One steel-bodied plane needs one of these, 3,000 a year: a hidden tie that holds its wooden front handle down. Heights count from the top of an iron boss, which is tapped No. 12-24 for 12.8 mm downwards and closed below by the plane's thin sole, which the tie must not touch; a brass nut with the same thread, blind and tapped 8.7 mm deep, rests on a wooden shoulder at 39.8 mm. The tie carries the nut's clamping pull and the 2 kg plane when it is lifted by the handle, in dry workshops.

Lifting the plane adds only 20 N, so mild steel wire is strong enough, blackened against rust. A plain stud is cheaper than a long special screw, as it is only cut off, chamfered by 0.5 mm and threaded at its ends.

It is 56.8 mm long: 10 mm in the iron boss, nearly twice its diameter, 39.8 mm up to the shoulder, and 7 mm in the nut. That leaves 1.7 mm of the nut's thread to take up shrinking wood.

Each thread is only 11 mm long. If the stud is driven too far, the thread runs out at the boss and stops it 1.8 mm above the sole.

The part in CadQuery (millimetres):

```python
"""Knob rod. Its lower end is at z = 0, 10 mm below the top of the boss.

PAD, BOSS_TOP and KNOB_NUT_Z are heights above the underside of the plane's sole.
"""

import cadquery as cq

IN = 25.4
NO_12_D = 0.216 * IN
PAD = 8
BOSS_TOP = 15
ROD_IN_BOSS = 10
KNOB_H = 62
NUT_DOME = 0.8
NUT_L, ROD_IN_NUT = 16, 7
KNOB_NUT_Z = PAD + KNOB_H + NUT_DOME - NUT_L
KNOB_ROD_L = KNOB_NUT_Z + ROD_IN_NUT - (BOSS_TOP - ROD_IN_BOSS)

result = (
    cq.Workplane("XY")
    .circle(NO_12_D / 2)
    .extrude(KNOB_ROD_L)
    .faces("<Z or >Z")
    .edges()
    .chamfer(0.5)
)
```
